This latch keeps the left jaw of a wheelchair power assist in the block on the chair's tube. It must snap in by itself and open by fingertip.

Datum: the tube's axis, x forward, y outward, z up, in mm.

- The jaw carries a 3 mm hinge pin along x at y -9, z 17.
- The lever lies in a 7 wide seat with its floor at z 13. The seat's outer edge runs along x 71.5 to y 13, then slants back through x 44, y 31. Inboard of y 2 the floor drops to 11.3.
- A spring pushes up with 15 N at x 67.7, y -17.5, z 13.
- The block's catch pocket spans x 31.9 to 39.8 and y 29.9 to 36.3, with its floor at z 9. From its front wall to the block's edge at x 44 runs a land at z 12.7. Outside the pocket, in y, a rim stands to z 18.6.
- The jaw moves rearward into the block and may arrive 3 to one side.

The pull on the latch reaches 150 N. Outdoor use, 200 a year.

The lever has to reach round the jaw's corner from the hinge to the pocket, so it is a bent arm, 6 wide in plan and 8 high, from z 13 to 21. It is milled from 6061 and anodised blue, so that the user sees where to press.

The tooth hangs 3.5 below the arm. Its front face stands at x 39.5, 0.3 from the pocket's wall, and takes the pull. Its rear slopes at 45°, so the block's edge lifts it as the jaw comes in. With 150 N the tooth's shear stays under 10 MPa.

Inboard of the hinge, a tail stands 2 higher than the rest for the fingertip. Pressing it to the seat's lower floor turns the lever 8°. The tooth is at least 39.5 from the hinge and so rises 5.5, clear of the pocket.

Over the block's rim only a 2 thick pad remains, from z 19. Under it the tip is bevelled by 2.5. With the 1 mm of side clearance, that covers a jaw arriving 3 aside.

The part in build123d (millimetres):

```python
"""Left lever."""

import math
from build123d import *

BAR_X = -55
BAR_T = 8
TUBE_AT = (-134.5, 139)  # x, y of the chair's tube from the pivot of the assist's arm, where BAR_X starts too
POD_TOP = 21
POD_SPLIT = 44
JAW_X = BAR_X - BAR_T - TUBE_AT[0]  # the jaw's front face
JAW_INNER_Y, JAW_KNEE_Y, JAW_OUTER_Y = -21, 13, 31
LEVER_W = 6
LEVER_Z = 13
LEVER_PIVOT = (-9, 17)
TAIL_Y, TAIL_RISE = -13, 2  # the lever's tail stands up for a fingertip
TOOTH_X, TOOTH_Y, TOOTH_H = (32.5, 39.5), (30.5, 35.3), 3.5
TIP_LEAD = 2.5  # the lever's tip leads in sideways, under its pad
PAD_Z = POD_TOP - 2  # the lever's end reaches the block's edge above this
RAMP = 30
X, Y, Z = Vector(1, 0, 0), Vector(0, 1, 0), Vector(0, 0, 1)


def at(origin, way, across=None):
    """The place whose z points along way."""
    return Plane(origin, x_dir=across, z_dir=way).location


def side_plane(y):
    """For sketches in (x, z); it looks toward -y."""
    return Plane.XZ.offset(-y)


def outline(*corners):
    """A face through corners (x, y) or (x, y, radius)."""
    with BuildSketch() as face:
        with BuildLine():
            Polyline(*[c[:2] for c in corners], close=True)
        make_face()
        for corner in corners:
            if len(corner) > 2:
                fillet(face.vertices().sort_by_distance((*corner[:2], 0))[0], corner[2])
    flat = face.sketch.face()
    return flat if flat.normal_at().Z > 0 else -flat


def slab(face, y0, y1, mode=Mode.ADD):
    """Extrudes a face in (x, z) from y0 to y1."""
    return extrude(side_plane(y0) * face, amount=abs(y1 - y0), dir=Y * (y1 - y0), mode=mode)


def layer(face, z0, z1, mode=Mode.ADD):
    """Extrudes a face in (x, y) from z0 to z1."""
    return extrude(Plane.XY.offset(z0) * face, amount=abs(z1 - z0), dir=Z * (z1 - z0), mode=mode)


def block(xs, ys, zs, mode=Mode.ADD):
    with Locations((sum(xs) / 2, sum(ys) / 2, sum(zs) / 2)):
        Box(*(abs(b - a) for a, b in (xs, ys, zs)), mode=mode)


def spin(profile, mode=Mode.ADD):
    """Revolves corners (r, z) about z."""
    return revolve(Plane.XZ * outline(*profile), Axis.Z, mode=mode)


def turned(profile):
    with BuildPart() as part:
        spin(profile)
    return part.part


def drilled(origin, way, d, depth, **more):
    """A hole from origin along way. more: countersink (diameter), ream, blind, point (180 for a flat floor)."""
    return {"at": tuple(origin), "along": tuple(way), "d": d, "depth": depth, **more}


def hole_profile(hole):
    r, depth = hole["d"] / 2, hole["depth"]
    mouth = [(r, 0)]
    if "tap" in hole:
        mouth = [(hole["tap"] / 2, 0), (hole["tap"] / 2, hole["tap_depth"])] + [(r, hole["tap_depth"])] * hole["blind"]
    if "countersink" in hole:
        mouth = [(hole["countersink"] / 2, 0), (r, hole["countersink"] / 2 - r)]
    wall = [(r, depth)] if mouth[-1][1] < depth else []
    return [(0, 0), *mouth, *wall, (0, depth + 0.6 * r * hole.get("blind", False))]


def cut_holes(holes):
    add([turned(hole_profile(h)).moved(at(h["at"], h["along"])) for h in holes], mode=Mode.SUBTRACT)


def ramp_run(rise):
    return rise / math.tan(math.radians(RAMP))


LEVER_HOLE = drilled((JAW_X - 0.3, *LEVER_PIVOT), -X, 3.1, LEVER_W)


def lever_line(inset, x_end, knee_r=22):
    """Corners of the line that runs round the jaw's front, inset from it, as far back as x_end."""
    slope = (JAW_OUTER_Y - JAW_KNEE_Y) / (JAW_X - POD_SPLIT)
    y = lambda x: JAW_KNEE_Y + slope * (JAW_X - x) - inset * math.hypot(1, slope)
    return [(JAW_X - inset, y(JAW_X - inset), knee_r - inset), (x_end, y(x_end))]


def lever_outline():
    x0, x1 = TOOTH_X
    outer, inner = lever_line(0.3, x1), lever_line(0.3 + LEVER_W, x0)
    return outline((outer[0][0], JAW_INNER_Y), outer[0], (*outer[1], 2.1), (x1, 39, 1), (x0, 40.2, 1), (*inner[1], 2), inner[0], (inner[0][0], JAW_INNER_Y))


def under_pad():
    """The room for the block's side, with the tip's lead-in."""
    x, y = TOOTH_X[0], TOOTH_Y[1]
    return outline((0, y - TIP_LEAD), (x, y - TIP_LEAD), (x + ramp_run(TIP_LEAD), y), (80, y), (80, 50), (0, 50))


(x0, x1), (y0, y1) = TOOTH_X, TOOTH_Y
with BuildPart() as lever:
    layer(outline((x0, y0), (x1, y0, 1.3), (x1, y1, 1.3), (x0, y1)), LEVER_Z - TOOTH_H, LEVER_Z)  # tooth
    slab(outline((x0, LEVER_Z), (x0 + TOOTH_H + 1, LEVER_Z - TOOTH_H - 1), (x0 - 1, LEVER_Z - TOOTH_H - 1), (x0 - 1, LEVER_Z)), 0, 50, Mode.SUBTRACT)  # lead-in
    layer(lever_outline(), LEVER_Z - TOOTH_H, LEVER_Z, Mode.INTERSECT)
    layer(lever_outline(), LEVER_Z, POD_TOP + TAIL_RISE)
    block((0, 80), (TAIL_Y, 50), (POD_TOP, POD_TOP + TAIL_RISE), Mode.SUBTRACT)
    layer(under_pad(), LEVER_Z - TOOTH_H, PAD_Z, Mode.SUBTRACT)
    cut_holes([LEVER_HOLE])

result = lever.part
```
